This gear takes the motor's torque into the first reduction stage of a welding robot's swivel; an identical one drives the work table. That makes 80 a year.

Measure from the motor's flange. The shaft is 22 mm in diameter from a shoulder at 7 mm to its end at 45 mm. A 6 x 6 mm key lies from 12 to 37 mm and stands 2.5 mm proud. The mating wheel has 84 teeth of module 2 and a 20° pressure angle, and occupies 30 to 46 mm. Its axis is 108 mm from the shaft's. The chamber is 60 mm in diameter and ends at 48 mm.

The motor gives 7.6 N m continuously and 22.8 N m at peak, in both directions, at up to 4,500 rpm. The gear runs in grease. We can turn, hob and broach, but tooth flanks are finished by an outside gear shop.

A 108 mm centre distance at module 2 needs 108 teeth in all, so the pinion has 24.

Peak tooth force is 22.8 / 0.024 = 950 N. On the wheel's 16 mm face that gives a contact pressure of about 600 MPa before shock. I therefore choose 16MnCr5, turned, hobbed, case-hardened and ground in the bore, with the flanks finished outside.

The gear is 40 mm long and sits against the shaft's shoulder, so it spans 7 to 47 mm. Its teeth are 20 mm wide and overlap the wheel by 3 mm at one end and 1 mm at the other. Each tooth is 0.1 mm thin for backlash.

The other 20 mm is a 38 mm hub with a 1 mm root radius against the toothed part. A through keyway carries the torque: 22.8 / 0.011 = 2,070 N on about 19 x 2.5 mm of key is 44 MPa. An M6 set screw, 7 mm from the hub's end, only stops the gear sliding off.

The part in CadQuery (millimetres):

```python
"""Swivel pinion. z = 0 is the hub's end, 7 mm from the motor's flange; z runs toward the shaft's end."""

import math
import cadquery as cq

SHAFT = 22
KEY_W, KEY_HUB = 6, 2.8  # DIN 6885 A: width, depth in hub
HUB_SEAT = 7  # of the hub along the motor's shaft, from its flange; the set screw stands as far again from the hub's end
MAIN_MODULE = 2
MAIN_PINION = 24
BACKLASH = 0.05  # of the module, off each gear


def polar(r, angle):
    return r * math.cos(math.radians(angle)), r * math.sin(math.radians(angle))


def cut_teeth(blank, module, teeth, z0, z1):
    """Involute gaps of 20 degrees round a blank; a tooth stands on the x axis."""
    pitch, angle = module * teeth / 2, math.radians(20)
    base, root, tip = pitch * math.cos(angle), pitch - 1.25 * module, pitch + 1.1 * module
    involute = lambda a: math.tan(a) - a
    half = lambda r: math.degrees((math.pi / 2 + BACKLASH) / teeth + involute(math.acos(min(base / r, 1))) - involute(angle))
    gap = (
        cq.Workplane("XY", origin=(0, 0, z0))
        .moveTo(*polar(root, half(root)))
        .lineTo(*polar(base, half(base)))
        .threePointArc(polar(pitch, half(pitch)), polar(tip, half(tip)))
        .lineTo(*polar(tip, -half(tip)))
        .threePointArc(polar(pitch, -half(pitch)), polar(base, -half(base)))
        .lineTo(*polar(root, -half(root)))
        .close()
        .extrude(z1 - z0)
    )
    for k in range(teeth):
        blank = blank.cut(gap.rotate((0, 0, 0), (0, 0, 1), (k + 0.5) * 360 / teeth))
    return blank


PINION_L = 40
PINION_W = 20
PINION_HUB = 38
EDGE = 0.5  # lead-in chamfers
ROOT = 1  # radius between hub and teeth


def motor_pinion_blank():
    bore, hub, tip = SHAFT / 2, PINION_HUB / 2, MAIN_MODULE * (MAIN_PINION + 2) / 2
    step = PINION_L - PINION_W
    bend = ROOT * (1 - math.sqrt(0.5))
    return (
        cq.Workplane("XZ")
        .moveTo(bore + EDGE, 0)
        .lineTo(hub - EDGE, 0)
        .lineTo(hub, EDGE)
        .lineTo(hub, step - ROOT)
        .threePointArc((hub + bend, step - bend), (hub + ROOT, step))
        .lineTo(tip - EDGE, step)
        .lineTo(tip, step + EDGE)
        .lineTo(tip, PINION_L - EDGE)
        .lineTo(tip - EDGE, PINION_L)
        .lineTo(bore + EDGE, PINION_L)
        .lineTo(bore, PINION_L - EDGE)
        .lineTo(bore, EDGE)
        .close()
        .revolve(360, (0, 0, 0), (0, 1, 0))
    )


pinion = cut_teeth(motor_pinion_blank(), MAIN_MODULE, MAIN_PINION, PINION_L - PINION_W, PINION_L)

keyway = cq.Workplane("XY").box(SHAFT / 2 + KEY_HUB, KEY_W, PINION_L, centered=(False, True, False))
pinion = pinion.cut(keyway)

# the set screw stands on the hub's -y side
set_screw = cq.Workplane("XZ", origin=(0, 0, HUB_SEAT)).circle(6 / 2).extrude(PINION_HUB / 2)
pinion = pinion.cut(set_screw)

result = pinion
```
